Under the floor of a heated chamber lies a flat heating mat. We need the insulation that covers the mat from below and keeps its heat out of the electrics beneath.

Positions are from the middle of the mat, seen from above.
- The mat's underside reaches 90 °C, the space below 25 °C. At most 10 W may pass.
- The side insulation stands at ±230.5 mm, and is glued to this piece.
- From front to back there are 480 mm, from 244 ahead of the middle to 236 behind it.
- There are 149 mm down to the base; wiring and boards need the lowest 75.
- Four legs pass, each between 179 and 220 mm out to the side and 190 and 230 mm to front or rear. The piece goes in from below after they are fixed.
- The mat's lead patch hangs 3.5 mm below it, 40 x 20 mm, centred 50 to the right and 170 behind.

The yearly need is 2,000.

Thickness is settled by the 10 W. Rigid polyisocyanurate foam conducts about 0.025 W/mK, so 50 mm over 0.2 m² at 65 K passes 0.025 x 0.2 / 0.05 x 65 = 6.5 W. A 25 mm board would pass 13. This foam also stays stiff at 90 °C, where polystyrene softens.

I cut it from flat board, with no mould to pay for. The outline is 461 mm wide, to meet the side boards for gluing, and 466 from front to back.

Each corner loses 54 x 46 mm, which leaves 2.5 to 3 mm beside the legs, about 0.6 at their corners, and lets the board rise past them. A window of 50 x 28 mm takes the lead patch with 4 to 5 mm to spare and lets the wires out below. Inside corners have an 8 mm radius, so that one cutter does them all.

The model, in CadQuery:

```python
"""Floor insulation."""

import cadquery as cq

SHEET = 1
ROOM_W = 456
ROOM_D = 480
HEATER_T = 1.5
LEADS_AT = (50, 415)
LAGGING, LAG_D, LAG_Y, WINDOW_R = 50, ROOM_D - 14, (ROOM_D + 10) / 2, 8
LAG_W = ROOM_W + 2 * (SHEET + HEATER_T)
FLOOR_LAGGING = (LAG_W, LAG_D, LAGGING, (LEADS_AT[0], LEADS_AT[1] - LAG_Y, 50, 28), *[(i * LAG_W / 2, k * LAG_D / 2, 108, 92) for i in (-1, 1) for k in (-1, 1)])


def lagging(width, length, t, *windows):
    slab = cq.Workplane("XY").rect(width, length).extrude(t)
    for x, y, *size in windows:
        window = (
            cq.Workplane("XY")
            .center(x, y)
            .rect(*size)
            .extrude(t)
            .edges("|Z")
            .fillet(WINDOW_R)
        )
        slab = slab.cut(window)
    return slab


result = lagging(*FLOOR_LAGGING)
```
